A small driven cart has a spring-and-damper strut at each end of every wheel carrier. This part ties the strut's upper eye to the plate above it.

- Plate: flat underside, taken as datum, with two M5 threaded holes 48 mm apart, centred over the strut.
- Damper eye: centre 18 mm below the plate, 16 mm wide, 14 mm across, 6.1 mm bore, its axis square to the line of the two holes.
- The damper's body, 22 mm across, begins 12 mm below the eye's centre.
- A post stands 25 mm from the strut's axis, on one side, in the direction of the eye's bore. On the other side, half of the struts have the wall of a battery tray 29 mm from their axis, and a quarter have a laser scanner's bracket 15 mm from theirs.
- Load: 570 N upward at full spring stroke; allow 1.2 kN for knocks on the bump stop. A hanging wheel pulls down with 60 N.
- The strut must come off for service with hand tools.
- Indoors, dry. 800 a year.

The part is a fork on a foot. At 800 a year I mill it from 6061-T6 block and powder coat it; a casting would still need its slot and bores machined. The slot, the countersunk bore and the thread are masked from the powder: 0.06 to 0.1 mm on each cheek would narrow the slot to less than 16 mm, and the eye wouldn't go in.

The foot is 64 × 30 × 8 mm, with two 5.5 mm holes for the M5 screws. The slot is 16.1 mm wide for the 16 mm eye, which leaves cheeks of 6.95 mm. They end 10 mm past the eye's centre, 2 mm short of the damper's body.

An M6 countersunk screw serves as the pin. One cheek has the countersink and a 6.1 mm bore, the other the thread, so no nut is needed and nothing sticks out towards the post. Beside the tray's wall there are only 14 mm, too few to draw the 30 mm screw, and the scanner's bracket covers the screw's head; at both, the strut's upper end comes off together with the fork, by the two M5 screws. The fork itself reaches 15 mm from the axis, so it has no gap to that bracket, and up to 0.1 mm of powder would press against it: a 0.5 mm shim must go behind the bracket where it is screwed on. The countersink leaves 3.3 mm of straight bore: 600 N / (6 × 3.3) = 30 MPa, low for this alloy.

A 6.5 mm radius joins the cheeks to the foot. It ends 18.5 mm from the middle, just clear of the M5 heads, which begin at 19.75 mm.

CAD program (FreeCAD, mm):

```python
"""Upper clevis, drawn upside down: z = 0 is the plate's underside, and +z points down to the strut."""

import FreeCAD as App
import Part
from FreeCAD import Vector

DECK_Z = 255
DECK_T = 3
BASE_T = 22
BASE_Z = DECK_Z - DECK_T - BASE_T
MODULE_T = 12
MODULE_Z = BASE_Z - MODULE_T
DAMPER_Z = 75
DAMPER_L = 125
EYE_BORE = 6.1
CLEVIS_W, CLEVIS_T, CLEVIS_GAP, CHEEK_W, CHEEK_END, CHEEK_R = 30, 8, 16.1, 24, 10, 6.5
UPPER_CLEVIS = dict(ends=(-32, 32), eye=MODULE_Z - DAMPER_Z - DAMPER_L, holes=(-24, 24), threaded=False)
CLEAR = {3: 3.4, 4: 4.5, 5: 5.5, 6: 6.6, 8: 9}
FLAT_HEAD = 2.24  # ISO 10642: the head is 2.24 d across


def drilled(shape, d, depth, at, direction):
    return shape.cut(Part.makeCylinder(d / 2, depth, at, direction))


def countersunk(shape, d, hole, depth, at, direction):
    shape = drilled(shape, hole, depth, at, direction)
    head = FLAT_HEAD * d
    return shape.cut(Part.makeCone(head / 2, hole / 2, (head - hole) / 2, at, direction))


def fillet_corners(shape, z, r):
    """Round the cheeks' two long edges at height z."""
    edges = [
        e for e in shape.Edges
        if abs(abs(e.CenterOfMass.y) - CHEEK_W / 2) < 0.01 and abs(e.CenterOfMass.z - z) < 0.01
    ]
    return shape.makeFillet(r, edges)


def make_clevis(ends, eye, holes, threaded):
    top = eye + CHEEK_END
    side = [
        (ends[0], 0),
        (ends[1], 0),
        (ends[1], CLEVIS_T),
        (CHEEK_W / 2, CLEVIS_T),
        (CHEEK_W / 2, top),
        (-CHEEK_W / 2, top),
        (-CHEEK_W / 2, CLEVIS_T),
        (ends[0], CLEVIS_T),
    ]
    outline = Part.makePolygon([Vector(-CLEVIS_W / 2, y, z) for y, z in side + side[:1]])
    part = Part.Face(outline).extrude(Vector(CLEVIS_W, 0, 0))
    part = fillet_corners(part, CLEVIS_T, CHEEK_R)
    part = fillet_corners(part, top, 3)

    gap = Part.makeBox(CLEVIS_GAP, 2 * CHEEK_W, top - CLEVIS_T, Vector(-CLEVIS_GAP / 2, -CHEEK_W, CLEVIS_T))
    part = part.cut(gap)

    eye_at = Vector(CLEVIS_W / 2, 0, eye)
    part = countersunk(part, 6, EYE_BORE, CLEVIS_W / 2, eye_at, Vector(-1, 0, 0))
    part = drilled(part, 6, CLEVIS_W, eye_at, Vector(-1, 0, 0))
    for y in holes:
        part = drilled(part, 5 if threaded else CLEAR[5], CLEVIS_T, Vector(0, y, CLEVIS_T), Vector(0, 0, -1))
    return part.removeSplitter()


result = make_clevis(**UPPER_CLEVIS)
Part.show(result)
```
